Design the spring that carries and returns an oscillating stirrer. It is the stirrer's only support: no pivot, no play.

Datum: the line through the two lower clamp screws. These are M3, 9 mm apart, and hold the spring to a fixed steel leg that ends 4 mm above the line. Under their heads, on the spring's other face, lie washers 7 mm across. The moving parts clamp it from both sides with two more M3 screws, also 9 mm apart, 15 mm above the line; their lower edge is 10 mm above it. The leg and the moving clamp are 17 mm wide.

The stirrer swings up to 4.4° each way at about 42 Hz, which calls for a stiffness of 0.3 to 0.45 N m per radian. It runs at every test, up to 100 a day for years, so the spring must not tire. Glycol vapour and damp tissue reach it. 800 are needed each year.

A flat leaf bends without wear or play, which suits a stirrer that swings millions of times. It is laser cut from hard 301 stainless strip, 0.2 mm thick, and tumbled to take burrs off the edges, where a fatigue crack would start.

Clamps of full width on both faces leave 6 mm free. Over the full 17 mm width the stiffness is E b t³ / 12 L = 190,000 x 17 x 0.008 / (12 x 6) = 359 N mm, or 0.36 N m per radian, inside the band. At 4.4° the surface stress is E t θ / 2L = 240 MPa, low for hard strip. Thickness acts on stiffness by its cube, so it is the size to hold.

Two washers at the lower clamp fall short of this. When the stirrer swings away from the leg, only they hold the leaf, and they reach at most 3.5 mm above the screws. Averaged over the width, about 7.7 mm is then free, and the stiffness falls to about 190,000 x 17 x 0.008 / (12 x 7.7) = 280 N mm, or 0.28 N m per radian, below the band. The leaf also lifts off the leg's edge and meets it again at each swing, which wears it. The designer of the lower clamp is therefore asked to replace the washers with a steel strip 17 x 8 x 1 mm with two 3.4 mm holes, its upper edge free of burrs and level with the leg's. The M3 x 4 screws can stay, as 4 - 1 - 0.2 = 2.8 mm of them still reaches into the leg's thread. The strip is a separate part, so the model below holds only the leaf, whose lower edge lies level with the strip's.

The leaf is 24 mm high with 1 mm corner radii. Its four 3.4 mm holes all lie under the clamps, and the bending part is a plain strip without a hole to raise the stress.

The model, in CadQuery:

```python
"""Yoke spring. Y points up, and the line through the lower clamp screws lies at Y = 20."""

import cadquery as cq

CLEAR = {3: 3.4, 4: 4.5, 5: 5.5}


def grid(xs, ys):
    return [(x, y) for x in xs for y in ys]


def pair(half):
    return -half, half


COIL_Z = 35
COIL_W = 17
LEAF_T = 0.2
LEAF_YS = pair(4.5)
LEAF_Z = 20

result = (
    cq.Workplane("XY")
    .center(0, (LEAF_Z + COIL_Z + 1) / 2)
    .rect(COIL_W, COIL_Z - LEAF_Z + 9)
    .extrude(LEAF_T)
    .edges("|Z")
    .fillet(1)
    .faces(">Z")
    .workplane(origin=(0, 0, 0))
    .pushPoints(grid(LEAF_YS, (LEAF_Z, COIL_Z)))
    .hole(CLEAR[3])
)
```
